An inductive switch, 8 mm across and with a range of 4 mm, rides on a moving machine axis and has to sense this target near each end of travel. The switch face passes 7 mm above the surface on which the target is mounted. Two M5 threads in that surface, 30 mm apart along the travel, hold it, and the middle of the switch passes straight over both. Sensing must begin 25 mm before the midpoint of the two threads and continue without a break for up to 15 mm to the buffer and up to 10 mm more as the buffer squashes. The same target serves both ends. Wood dust settles on it. 240 a year.

Steel gives an inductive switch its full range, so this is a piece of S235 flat bar, sawn, drilled and zinc plated.

It is 5 mm thick, which leaves 2 mm to the switch: half the range, and enough not to touch. The length of 50 mm puts an edge 25 mm from the midpoint at either end, so one piece works in both directions, and the switch is still over metal after the 25 mm it can run on. At 20 mm wide it covers the 8 mm switch with 6 mm to spare on each side.

The two M5 screws are countersunk, because a raised head would use up the 2 mm gap. The sink is 2.9 mm deep and leaves about 2 mm of full-width bar below it.

The model, in CadQuery:

```python
"""Limit flag."""

import cadquery as cq

BOTH = (-1, 1)
CLEAR = {3: 3.4, 4: 4.5, 5: 5.5, 6: 6.6, 8: 9, 10: 11}
SUNK_HEAD = {5: 11.2, 6: 13.44}  # ISO 10642
FLAG_L, FLAG_W, FLAG_T, FLAG_SCREW = 50, 20, 5, 15  # a flag stays under its switch from the trip to the buffer

flag = (
    cq.Workplane("XY")
    .box(FLAG_L, FLAG_W, FLAG_T, centered=(True, True, False))
    .faces(">Z")
    .workplane(origin=(0, 0, FLAG_T))
    .pushPoints([(s * FLAG_SCREW, 0) for s in BOTH])
    .cskHole(CLEAR[5], SUNK_HEAD[5], 90)
)

result = flag
```
